- Upper half of the panel through which a robot's tower lights and photographs shelves.
- Datum: the front of two lamp rails, the tower's middle and the floor.
- Panel field: from a seam at 1,077 mm to 1,995 mm up, within a tower 286 mm wide.
- Seats 14 mm ahead of the rails take ten M4 screws, 128 mm to each side, at 1,087 mm and every 190 mm above.
- Lamps 71 mm forward of the middle: 15, from 1,110 mm, 60 mm apart. Lamps and sensors 71 mm rearward: five, from 1,205 mm, 157 mm apart; the top two are sensors, whose lenses are 14 mm across and end 11 mm ahead of the rails. Reflectors are 19.2 mm across, end 12.6 mm ahead of the rails and throw 60 degree beams.
- Cameras in the middle at 1,230, 1,520 and 1,810 mm; lenses end 18 mm ahead, but the top camera looks 10 degrees up, and its lens's lower rim ends 19.8 mm ahead. Each camera has a 54 x 88 mm cover plate with a 43.4 x 49.4 mm boss and two M3 screws 74 mm apart.
- Flame-retardant, not reflective; 170 a year.

The lenses end 4 mm ahead of the panel's seats, and the tilted one 5.8 mm, so in a flat panel they would lie right at the front, open to knocks. I crown it by 11 mm over the middle 226 mm, which puts its back 7 mm clear of them, or 5.2 mm clear of the tilted one, and stiffens a sheet 917 mm long. Flat lands along both edges take the screws.

The crown moves the front away from the lamps, so each opening is a funnel. Its floor surrounds the reflector's end with a 20 mm hole, 0.4 mm clear all round, and its walls flare by 35 degrees, more than the beam's 30 degrees to each side. The two sensors' lenses end 1 mm behind their floors.

Twenty funnels would be slow to machine or glue in. Vacuum forming matt black ABS of a flame-retardant grade (UL 94 V-0), 3 mm thick, makes them all in one pull, with 5 mm radii at their rims. A router then cuts the holes and three camera windows of 44 x 50 mm. It also faces a flat seat round each window, 1.4 mm deep at most, because the plates are flat and the crown isn't.

CAD program (CadQuery, mm):

```python
"""Upper scan face, in the robot's axes: it looks along -x, +y is forward and z is the height above the floor.
The front of the lamp rails is at x = -264, and the tower's middle at y = -20."""

import math
import cadquery as cq

WALL = 3  # formed ABS
SEAM = 1
TOWER_Y = -20
TOWER_HALF = 143
TOWER_TOP_R = 20
FACE_X, FACE_CROWN, FACE_HALF, FACE_LAND = -281, 11, 139, 113
FACE_Z = (270, 1077, 1995)  # bottom, seam, top
FACE_SCREW_U = 128
FACE_SCREW_Z = ([287 + 195 * k for k in range(5)], [1087 + 190 * k for k in range(5)])
LAMP_U, LAMP_PITCH, LAMPS_A_BOARD = 71, 60, 7
LAMP_Z = [330 + LAMP_PITCH * k for k in range(4 * LAMPS_A_BOARD)]
FILL_PITCH = 157
REAR_COLUMN_Z = [420 + FILL_PITCH * k for k in range(10)]
FUNNEL, FUNNEL_R, FUNNEL_FLOOR_X, FUNNEL_SLOPE, FUNNEL_HOLE, FUNNEL_RIM_R = 24, 6, -279, 35, 20, 5
CAMERA_Z = [360 + 290 * k for k in range(6)]
PLATE_W, PLATE_H, PLATE_SCREWS, PLATE_SEAT_X = 54, 88, 74, -290.6
CAMERA_WINDOW = (44, 50)


def tan(a):
    return math.tan(math.radians(a))


def face_section(z, inset, back):
    """The crowned scanning face with its two flat screw lands, solid as far as `back`."""
    r = (FACE_LAND ** 2 + FACE_CROWN ** 2) / (2 * FACE_CROWN)
    land_x = FACE_X + inset
    land_u = math.sqrt((r - inset) ** 2 - (r - FACE_CROWN - inset) ** 2)
    half = FACE_HALF + 4 * inset
    return (
        cq.Workplane("XY", origin=(0, TOWER_Y, z))
        .moveTo(back, -half)
        .lineTo(land_x, -half)
        .lineTo(land_x, -land_u)
        .threePointArc((land_x - FACE_CROWN, 0), (land_x, land_u))
        .lineTo(land_x, half)
        .lineTo(back, half)
        .close()
    )


def openings(z0, z1):
    """(y, z) of the lamp and sensor openings between two heights."""
    return [(TOWER_Y + side * LAMP_U, z) for side, column in ((1, LAMP_Z), (-1, REAR_COLUMN_Z)) for z in column if z0 < z < z1]


def face_form(z0, z1, inset=0, back=-270):
    grow = inset * tan((90 - FUNNEL_SLOPE) / 2)
    floor = cq.Sketch().rect(FUNNEL + 2 * grow, FUNNEL + 2 * grow).vertices().fillet(FUNNEL_R + grow)
    funnel = (
        cq.Workplane("ZY", origin=(FUNNEL_FLOOR_X + inset, 0, 0))
        .placeSketch(floor)
        .extrude(18, taper=-FUNNEL_SLOPE)
    )
    form = face_section(z0 - 2 * inset, inset, back + inset).extrude(z1 - z0 + 4 * inset)
    for y, z in openings(z0, z1):
        form = form.cut(funnel.translate((0, y, z)))
    crown = max(form.faces("%CYLINDER").vals(), key=lambda f: f.Area())
    rims = [e for rim in crown.innerWires() for e in rim.Edges()]
    return form.newObject(rims).fillet(FUNNEL_RIM_R - inset)


k = 1

z0, z1 = FACE_Z[k] + k * SEAM / 2, FACE_Z[k + 1] - (1 - k) * SEAM / 2
cameras = [(TOWER_Y, z) for z in CAMERA_Z if z0 < z < z1]
camera_screws = [(y, z + side * PLATE_SCREWS / 2) for y, z in cameras for side in (-1, 1)]
screws = [(TOWER_Y + side * FACE_SCREW_U, z) for side in (-1, 1) for z in FACE_SCREW_Z[k]]

face = face_form(z0, z1).cut(face_form(z0, z1, WALL))
if k:
    rounded_top = (
        cq.Workplane("YZ", origin=(0, TOWER_Y, z1 - 50))
        .rect(2 * FACE_HALF, 100)
        .extrude(-320)
        .edges("|X")
        .fillet(TOWER_TOP_R - 4)
    )
    corners = (
        cq.Workplane("YZ", origin=(0, TOWER_Y, z1))
        .rect(2 * TOWER_HALF, 2 * TOWER_TOP_R)
        .extrude(-320)
        .cut(rounded_top)
    )
    face = face.cut(corners)

for points, radius in ((openings(z0, z1), FUNNEL_HOLE / 2), (screws, 2.25), (camera_screws, 1.7)):
    face = face.cut(cq.Workplane("YZ").pushPoints(points).circle(radius).extrude(-320))
face = face.cut(
    cq.Workplane("YZ").pushPoints(cameras).rect(*CAMERA_WINDOW).extrude(-320).edges("|X").fillet(6)
)

face = face.cut(
    cq.Workplane("YZ", origin=(FACE_X + 1, 0, 0)).pushPoints(screws).circle(5.5).extrude(-5)
)
face = face.cut(
    cq.Workplane("YZ", origin=(PLATE_SEAT_X, 0, 0))
    .pushPoints(cameras)
    .rect(PLATE_W + 1, PLATE_H + 1)
    .extrude(-5)
    .edges("|X")
    .fillet(4)
)

result = face
```
